- Raises the fixed end of a thin guide rod above the moving plate of a picking arm, so that the rod lies level with the crank that it steers.
- Datum: the plate's upper face. An M8 bolt stands square to it, and passes the plate, this part and the rod's ball.
- Above the part comes a washer, 16 mm outside, 8.4 mm bore and 1.6 mm thick, and then the 12 mm wide ball, whose middle must be 45.6 mm above the plate.
- Load: up to 250 N from the rod, in any direction along the plate, at the ball's middle. It reverses with every pick.
- The bolt is tightened to about 15 kN.
- Outdoors. Three per year.

The stack leaves 45.6 − 6 − 1.6 = 38 mm, so that is the length. What remains to choose is the diameter, and the bolt's clamping force settles it.

With 20 mm outside, an 8.1 mm bore and 1 mm chamfers, 203 mm² bear on the plate: 15 kN gives 74 MPa there, and 103 MPa under the washer. A 12 mm post would leave only 27 mm² and crush at over 500 MPa.

The rod tips the post with 250 × 45.6 = 11.4 N m. The foot only begins to lift at about 15 000 × 2.7 mm = 40 N m, so the joint stays closed and the bolt is spared the reversing load.

It is turned from 6061-T6 bar, with both ends faced square. The close bore keeps it centred on the bolt.

The model, in build123d:

```python
"""Anchor post."""

from build123d import *

CRADLE_N = 52
CRADLE_T = 12
ELBOW_N = 104
SHIM = 2


def outline(corners):
    """A polygon; a third number at a corner is its radius."""
    with BuildSketch() as sketch:
        Polygon(*[c[:2] for c in corners], align=None)
        for corner in corners:
            if len(corner) > 2 and corner[2]:
                fillet(sketch.vertices().sort_by_distance((*corner[:2], 0))[0], corner[2])
    return sketch.sketch


def turned(profile, plane=Plane.XY, mode=Mode.ADD):
    """Revolves corners (radius, height) about the plane's normal."""
    revolve(plane.location * (Plane.XZ * outline(profile)), Axis(plane.origin, plane.z_dir), mode=mode)


def turned_piece(profile):
    with BuildPart() as part:
        turned(profile)
    return part.part


inside = 8.1
outside = 20
length = ELBOW_N - SHIM - CRADLE_N - CRADLE_T
edge = 1

a, b = inside / 2, outside / 2

result = turned_piece([(a, 0), (b - edge, 0), (b, edge), (b, length - edge), (b - edge, length), (a, length)])
```
